The link between a drone's flying platform and its removable spreader. Datum: aircraft centre, z = 0 on the hopper's roof seats; x right, y forward.
- Hopper: M5 threads at x = ±168, y = −30, 90, 210.
- Platform deck: underside at z = 77, with 10.4 mm locating holes at x = ±170, y = 5. M5 screw heads, 9.5 mm wide, stand 2.75 mm below it at x = ±197, y = −64, 0 and 64.
- Release latches: flat on x = ±204, M5 screws at y = 34 and 66, z = 12 and 34. Each pulls up to 735 N.
- Leg tubes, 28.6 mm, at z = 33. Side pair: axis x = ±204.3, running rearward from y = −5, bolts at y = −19 and −59. Front pair: axis y = 276.3, bolts at x = ±64 and ±104.
- A level sensor on the roof at (−19, 130) stays reachable; its lead leaves rearward.
- The 109 kg machine lands on those legs.
- Washed daily. 4,000 a year.

Everything meets the frame near its edge, so it is a ring: a deep wall on a 3 mm floor flange, with a 308 x 302 mm opening over the sensor. A welded aluminium frame would need brackets for each leg, latch and peg. One moulding in PA6-GF30 includes them all and doesn't corrode.

The wall is 2.8 mm at the top and thickens downward with the draft. At the latches it steps out to x = ±204 with a 3.5 mm face, so the latch stands in line with the platform's side.

Each leg tube lies in ribs cut to its radius. They are 3.2 mm thick and stand in pairs astride each bolt, so tightening doesn't bend the wall. Slides in the mould form these outer faces. Two 10 mm pegs rise 8 mm above the top with a 6° taper, which leads the platform down into place. A 10 mm hole in the rear wall passes the sensor's lead.

The part in build123d (millimetres):

```python
"""Module frame. A deep ring between hopper and platform. Slides form its four outer faces.
Here z is the height above the ground: the hopper's roof seats, the brief's z = 0, are at 479."""

from build123d import *

DRAFT = 1  # mouldings
COVE = 1.5
RIB_COVE = 0.8
CLEAR = {2.9: 3.2, 3: 3.4, 4: 4.5, 4.2: 4.6, 5: 5.5, 6: 6.6, 8: 8.2}  # clearance holes by screw
ARM_Z = 590
SOCKET_H = 62
DECK_T = 3.04  # thickness of the platform's deck
FRAME_LOW = ARM_Z - SOCKET_H / 2
TOP_HIGH = FRAME_LOW - DECK_T  # where platform and module meet
FRAME_X = 204
SIDE_DECK_X = (-64, 0, 64)
HOPPER_TOP = 478
LEVEL_AT = (-19, 130)
LEVEL_PORT_Z = 490
TOP_X, TOP_REAR, TOP_FRONT, TOP_WALL, TOP_LOW = 190, -76, 262, 2.8, HOPPER_TOP + 1
TOP_SCREWS = [(sx * 168, y) for sx in (-1, 1) for y in (-30, 90, 210)]
GUIDE_PINS = [(s * 170, 5) for s in (-1, 1)]
TOGGLE_Y, TOGGLE_BOSS, TOGGLE_WALL, KEEPER_Z = 50, 57, 3.5, 567  # each of the module's two toggles bears 420 N in a laden hover and 735 N at full thrust
TOGGLE_REACH = 30
TOGGLE_SCREWS = [(x, s * 16) for x in (-24, -46) for s in (-1, 1)]
LEG_D = 28.575
LEG_TOP = 512
LEG_RAIL = (272, 194)
FOOT_X = 324
LEG_PATH = [(TOP_X + LEG_D / 2, -5, LEG_TOP), (TOP_X + LEG_D / 2, -172, LEG_TOP), (FOOT_X, -284, LEG_D / 2), (FOOT_X, -100, LEG_D / 2), (LEG_RAIL[0], -92, LEG_RAIL[1]),
            (LEG_RAIL[0], 198, LEG_RAIL[1]), (FOOT_X, 280, LEG_D / 2), (FOOT_X, 476, LEG_D / 2), (194, TOP_FRONT + LEG_D / 2, LEG_TOP), (50, TOP_FRONT + LEG_D / 2, LEG_TOP)]
LEG_BOLTS = (14, 54)  # from each end of the tube


def rect(w, h, r=0, at=(0, 0), turn=0):
    with BuildSketch() as sketch:
        with Locations(at):
            RectangleRounded(w, h, r, rotation=turn) if r else Rectangle(w, h, rotation=turn)
    return sketch.face()


def span(x0, x1, y0, y1, r=0):
    return rect(abs(x1 - x0), abs(y1 - y0), r, ((x0 + x1) / 2, (y0 + y1) / 2))


def disc(d, at=(0, 0)):
    with BuildSketch() as sketch:
        with Locations(at):
            Circle(d / 2)
    return sketch.face()


def outline(points, r=0):
    """A polygon whose corners are rounded by r, or by a point's third number."""
    area = sum(a[0] * b[1] - a[1] * b[0] for a, b in zip(points, points[1:] + points[:1]))
    with BuildSketch() as sketch:
        Polygon(*[p[:2] for p in (points if area > 0 else points[::-1])], align=None)
        for p in points:
            if radius := (p[2] if len(p) > 2 else r):
                fillet(sketch.vertices().sort_by_distance((p[0], p[1], 0))[0], radius)
    return sketch.face()


def both_sides(points):
    """The right half of an outline, and its mirror image."""
    return points + [(-p[0], *p[1:]) for p in points[::-1]]


def prism(face, z0, z1, draft=0, plane=Plane.XY):
    """The face at z0 drawn to z1, narrowing by the draft on its way."""
    solid = Solid.extrude_taper(face, (0, 0, abs(z1 - z0)), draft) if draft else Solid.extrude(face, (0, 0, abs(z1 - z0)))
    if z1 < z0:
        solid = solid.mirror(Plane.XY)
    return solid.moved(plane.location * Location((0, 0, z0)))


def pad(face, z0, z1, draft=0, plane=Plane.XY):
    add(prism(face, z0, z1, draft, plane))


def pocket(face, z0, z1, draft=0, plane=Plane.XY):
    add(prism(face, z0, z1, draft, plane), mode=Mode.SUBTRACT)


def pads(faces, z0, z1, draft=0, plane=Plane.XY):
    add([prism(face, z0, z1, draft, plane) for face in faces])


def pockets(faces, z0, z1, draft=0, plane=Plane.XY):
    add([prism(face, z0, z1, draft, plane) for face in faces], mode=Mode.SUBTRACT)


def posts(d, places, z0, z1, draft=0, plane=Plane.XY):
    pads([disc(d, at) for at in places], z0, z1, draft, plane)


def holes(d, places, z0, z1, draft=0, plane=Plane.XY):
    pockets([disc(d, at) for at in places], z0, z1, draft, plane)


def inside_corners(builder, where=lambda at: True):
    """The edges along which two faces meet in a sharp inside corner; where picks among them by their middles."""
    sides = {}
    for face in builder.faces():
        for edge in face.edges():
            if edge.length > 0.01:
                sides.setdefault(edge, []).append(face.normal_at(edge @ 0.5))
    return [edge for edge, normals in sides.items() if normals[0].cross(normals[-1]).dot(edge % 0.5) < -0.2 and where(edge @ 0.5)]


ALONG_X = Plane.YZ  # sketches in (y, z), heights in x
ALONG_Y = Plane.ZX  # sketches in (z, x), heights in y
TOGGLE_Z = KEEPER_Z - TOGGLE_REACH
REAR_LEG_BOLTS = [LEG_PATH[0][1] - d for d in LEG_BOLTS]
FRONT_LEG_BOLTS = [LEG_PATH[-1][0] + d for d in LEG_BOLTS]

floor, half = TOP_LOW + 3, TOGGLE_BOSS / 2
with BuildPart() as frame:
    pad(span(-TOP_X, TOP_X, TOP_REAR, TOP_FRONT, 6), TOP_LOW, TOP_HIGH)
    pads([span(s * (TOP_X - 4), s * FRAME_X, TOGGLE_Y - half, TOGGLE_Y + half, 3.5) for s in (-1, 1)], TOP_LOW, TOP_HIGH)
    wall = TOP_X - TOP_WALL
    bay = [(wall, TOGGLE_Y - half + 3, 2), (FRAME_X - TOGGLE_WALL, TOGGLE_Y - half + 3, 2.5), (FRAME_X - TOGGLE_WALL, TOGGLE_Y + half - 3, 2.5), (wall, TOGGLE_Y + half - 3, 2)]
    pocket(outline(both_sides([(wall, TOP_REAR + TOP_WALL), *bay, (wall, TOP_FRONT - TOP_WALL)]), 4), TOP_HIGH, floor, 0.6)
    posts(16, GUIDE_PINS, floor, TOP_HIGH, 0.6)
    fillet(inside_corners(frame), COVE)
    for s in (-1, 1):
        pads([span(y - 1.6, y + 1.6, LEG_TOP - 20, LEG_TOP + 20) for y in (-67, -49, -29, -9)], s * TOP_X, s * (TOP_X + 11), DRAFT, ALONG_X)
        pads([span(LEG_TOP - 20, LEG_TOP + 20, s * x - 1.6, s * x + 1.6) for x in (53, 75, 93, 115)], TOP_FRONT, TOP_FRONT + 11, DRAFT, ALONG_Y)
    fillet(inside_corners(frame), RIB_COVE)
    holes(LEG_D, [(LEG_TOP, s * (TOP_X + LEG_D / 2 + 0.02)) for s in (-1, 1)], TOP_REAR, 0, 0, ALONG_Y)
    pocket(disc(LEG_D, (TOP_FRONT + LEG_D / 2 + 0.02, LEG_TOP)), -TOP_X, TOP_X, 0, ALONG_X)
    pockets([rect(12, 12, at=(s * FRAME_X, SIDE_DECK_X[-1])) for s in (-1, 1)], TOP_HIGH, TOP_HIGH - 4, 3)  # clears a deck screw
    pocket(span(36 - TOP_X, TOP_X - 36, TOP_REAR + 18, TOP_FRONT - 18, 20), TOP_LOW, floor)
    posts(10, GUIDE_PINS, TOP_HIGH, TOP_HIGH + 8, 6)
    holes(10, GUIDE_PINS, TOP_LOW, TOP_HIGH - 3, 0.6)
    holes(4.4, GUIDE_PINS, TOP_HIGH - 3, TOP_HIGH + 5, 3)
    holes(CLEAR[5], TOP_SCREWS, TOP_LOW, floor)
    for s in (-1, 1):
        holes(CLEAR[5], [(y, LEG_TOP) for y in REAR_LEG_BOLTS], s * TOP_X, s * (TOP_X - 4.5), 0, ALONG_X)
        holes(CLEAR[5], [(TOGGLE_Y + y, TOGGLE_Z + z) for z, y in TOGGLE_SCREWS], s * FRAME_X, s * (FRAME_X - 5), 0, ALONG_X)
    holes(CLEAR[5], [(LEG_TOP, s * x) for x in FRONT_LEG_BOLTS for s in (-1, 1)], TOP_FRONT, TOP_FRONT - 4.5, 0, ALONG_Y)
    holes(10, [(LEVEL_PORT_Z, LEVEL_AT[0])], TOP_REAR, TOP_REAR + 4.5, 0, ALONG_Y)

result = frame.part
```
